Design the support for one shaft bearing next to a worm gearbox. The gearbox rides on the shaft, and its torque reaction loads the bearing. Two supports go into each machine, 60 machines a year.

Measured from the top front edge of the chassis' rear beam, a steel hollow section 50 wide and 100 high:
- the shaft axis, parallel to the beam, is 125 mm forward and 87.1 mm up;
- the pillow block has its centre 36.5 mm above its foot, which is 140 x 38 mm and 15 thick, with two M10 screws 52.5 mm before and behind the axis;
- 0.6 mm of packing lies under the foot for lining up;
- the bearing load is up to 1.3 kN, in any direction across the shaft.

There is nothing to stand on below the bearing except the rear beam. The bearing must come off from above.

Axis height less bearing and packing leaves 87.1 - 36.5 - 0.6 = 50 mm, so the support is a 50 mm square bar lying on the beam and reaching forward.

It is solid S235, sawn to 245 mm. Solid bar gives the M10 screws real depth: threads 18 deep in holes drilled to 26. They are blind, so no nuts are needed underneath. I tap them after welding.

The bar covers 40 of the beam's 50 mm, which leaves a 10 mm ledge for the weld behind it. In front it ends 80 mm beyond the axis, 10 past the bearing's foot.

As a cantilever it is barely loaded: 1.3 kN x 140 mm / 20.8 cm³ = 9 MPa at the beam's edge. That stiffness keeps the shaft in line when the gearbox kicks.

The model, in build123d:

```python
"""Gearbox pedestal. Reaches forward from the rear beam.

x runs forward, z up. The origin is under the shaft axis at half the bar's height: 125 forward of the beam's top front edge, and 25 above it.
"""

from build123d import *

UP, DOWN, FRONT, BACK, FAR, NEAR = (Vector(v) for v in ((0, 0, 1), (0, 0, -1), (1, 0, 0), (-1, 0, 0), (0, 1, 0), (0, -1, 0)))
SIDES = (-1, 1)
FLAT = (50, 100, 4)
SMALL = (50, 50, 4)
REAR_X = -850
BLOCK_BOLTS = 52.5
PEDESTAL_TAP = (18, 26)
CROSS_X = -700


def holes(d, depth, way, points):
    with Locations(*[Plane(p, z_dir=way) for p in points]):
        Cylinder(d / 2, depth, align=(Align.CENTER, Align.CENTER, Align.MIN), mode=Mode.SUBTRACT)


def tapped_blind(d, core, depths, points, way=DOWN):
    holes(d, depths[0], way, points)
    holes(core, depths[1] - 0.3 * core, way, points)
    with Locations(*[Plane(Vector(p) + way * depths[1], z_dir=-way) for p in points]):
        Cone(0, core / 2, 0.3 * core, align=(Align.CENTER, Align.CENTER, Align.MIN), mode=Mode.SUBTRACT)


def block(xs, ys, zs, round_by=0, mode=Mode.ADD):
    """A box between the given faces, its upright edges rounded."""
    with BuildSketch(Plane.XY.offset(min(zs))) as s:
        with Locations((sum(xs) / 2, sum(ys) / 2)):
            w, h = abs(xs[1] - xs[0]), abs(ys[1] - ys[0])
            RectangleRounded(w, h, round_by) if round_by else Rectangle(w, h)
    extrude(s.sketch, amount=abs(zs[1] - zs[0]), mode=mode)


back = REAR_X - FLAT[0] / 2 + 10 - CROSS_X

with BuildPart() as p:
    block((back, 80), (-SMALL[0] / 2, SMALL[0] / 2), (-SMALL[1] / 2, SMALL[1] / 2))
    tapped_blind(10, 8.5, PEDESTAL_TAP, [(s * BLOCK_BOLTS, 0, SMALL[1] / 2) for s in SIDES])

result = p.part
```
